- Carries a video camera behind the elbow end of a robot's forearm.
- Datum: the elbow's axis, x toward the wrist, z up, y across.
- Forearm: flat top and bottom at z ±44 from x −58 to −10, rear end at x −70, 54 mm thick in y. M3 threads at x −46 and −30, y 0, in top and bottom. A cord leaves the top at x −44, y 19.5, through a grommet with an 8 mm flange.
- Camera with lens: 0.39 kg, standing on top, held by one 1/4-20 screw from below at x −114.
- The upper arm passes 2 mm beside the forearm, so nothing may stand out past y ±27.
- The picture must stay steady as the arm moves.
- One for each robot, 2 a year.

The camera hangs about 68 mm behind the nearest screws, a moment of at most 0.26 N m. A single strip on top would carry that, but it would nod when the arm stops. So the strip goes round: a U that grips the forearm above and below and closes behind it.

It is 30 × 3 mm flat bar in 5052-H32, bent twice with a 3 mm inside radius, which this alloy takes well. The legs stand 88 mm apart, to fit the forearm's faces. At the screw holes one leg alone would see about 6.5 MPa. The 30 mm width keeps it 12 mm inside the forearm's sides, but only 0.5 mm clear of the grommet's flange, so it can't grow on that side.

The closed rear leaves 64 mm of space behind the forearm, but no straight way to the camera's screw. An 8 mm hole in the lower leg, right under the 6.6 mm one, lets the key through.

The part in CadQuery (millimetres):

```python
"""Camera bracket."""

import cadquery as cq

CLEARANCE = {2: 2.4, 2.5: 2.9, 3: 3.4, 4: 4.5, 5: 5.5, 6: 6.6, 8: 9}
FORE_HALF = 44
BRACKET_X, BRACKET_T, BRACKET_W, BRACKET_SCREW_X = (-136, -22), 3, 30, (-46, -30)
CAMERA_X = -122


def bend_block(x, half_height, r):
    """A block from x to the open end of the bracket, rounded at its bends."""
    return (
        cq.Workplane("XY", origin=(x, 0, 0))
        .box(BRACKET_X[1] - x, BRACKET_W, 2 * half_height, centered=(False, True, True))
        .edges("|Y and <X")
        .fillet(r)
    )


BRACKET_TOP = FORE_HALF + BRACKET_T

bracket_screws = (
    cq.Workplane("XY")
    .pushPoints([(x, 0) for x in BRACKET_SCREW_X])
    .circle(CLEARANCE[3] / 2)
    .extrude(BRACKET_TOP, both=True)
)
camera_screw = cq.Workplane("XY").center(CAMERA_X + 8, 0).circle(6.6 / 2).extrude(BRACKET_TOP)  # 1/4-20 tripod screw
camera_access = cq.Workplane("XY").center(CAMERA_X + 8, 0).circle(8 / 2).extrude(-BRACKET_TOP)  # lets the key through

bracket = (
    bend_block(BRACKET_X[0] - BRACKET_T / 2, BRACKET_TOP, 2 * BRACKET_T)
    .cut(bend_block(BRACKET_X[0] + BRACKET_T / 2, FORE_HALF, BRACKET_T))
    .cut(bracket_screws)
    .cut(camera_screw)
    .cut(camera_access)
)

result = bracket
```
